The tool's roll axis must turn 180° each way and still meet a firm stop just beyond, for homing. A fixed stop can't do that, so we want a loose piece between the roll drum and the plastic tool head. The drum has a nose, 11.8 mm in diameter and 2.2 mm long, for it to ride on; a ball bearing lies against the nose's end. A 2 mm pin stands out of the drum beside the nose, 8.5 mm from the axis, and goes round with it. Under the drum, the head's floor starts 11 mm from the axis and is 5 mm thick; a slot through it, 11.6 mm wide, is centred below the axis. Roll torque peaks at 0.9 N m. We need fourteen a year.

The ring passes the stop on. The drum's pin meets a tab on the ring, carries it along, and the tab then meets the end of the slot in the head.

The tab is 3 mm wide and reaches 14 mm from the axis, well into the slot. It swings 20° each way there. The pin can go 163° each way before it meets the tab, since tab and pin together take up 17° a side. That adds up to 183°, 3° past the range.

Round the nose the ring is 14.6 mm across, so the pin passes it with 0.2 mm to spare. The bore is 11.85 mm, an easy running fit. It is 2 mm thick, which leaves 0.2 mm of end play.

At 0.9 N m the slot's end pushes with 77 N. Between there and the pin the tab bends with 77 × 4 / 3 = 103 MPa. The ring beside the tab is weaker. The pin pushes with 900 / 8.1 = 111 N, 39 N more than the slot's end does square to the tab, and the nose takes the difference. That bends the ring with 39 × 6.6 = 257 N mm, on two limbs of 0.63 mm³ each: 204 MPa if they share it evenly, 408 MPa if one took it all. Soft 304 yields at about 210 MPa, so the sheet must be quarter-hard 304, which yields at 515 MPa. Laser cutting gives the outline; the bore is reamed.

The part in OpenSCAD (millimetres):

```openscad
// Stop ring. Rides on the roll drum's nose. The roll axis is Z, and +Y, where
// the tab points, is down in the tool. Its tab swings 20 degrees each way in the
// head's slot, and the drum's pin 163 degrees each way to the tab: roll meets a
// stop 3 degrees past each end of a whole turn.

$fn = 96;

PLAY = 0.05;
ROLL_NOSE = 11.8;
RING_D = 14.6;
RING_T = 2;
TAB_W = 3;
TAB_AT = 12.5;

module tab() {
    hull() {
        circle(d = TAB_W);
        translate([0, TAB_AT]) circle(d = TAB_W);
    }
}

linear_extrude(height = RING_T)
    difference() {
        union() {
            circle(d = RING_D);
            tab();
        }
        circle(d = ROLL_NOSE + PLAY);
    }
```
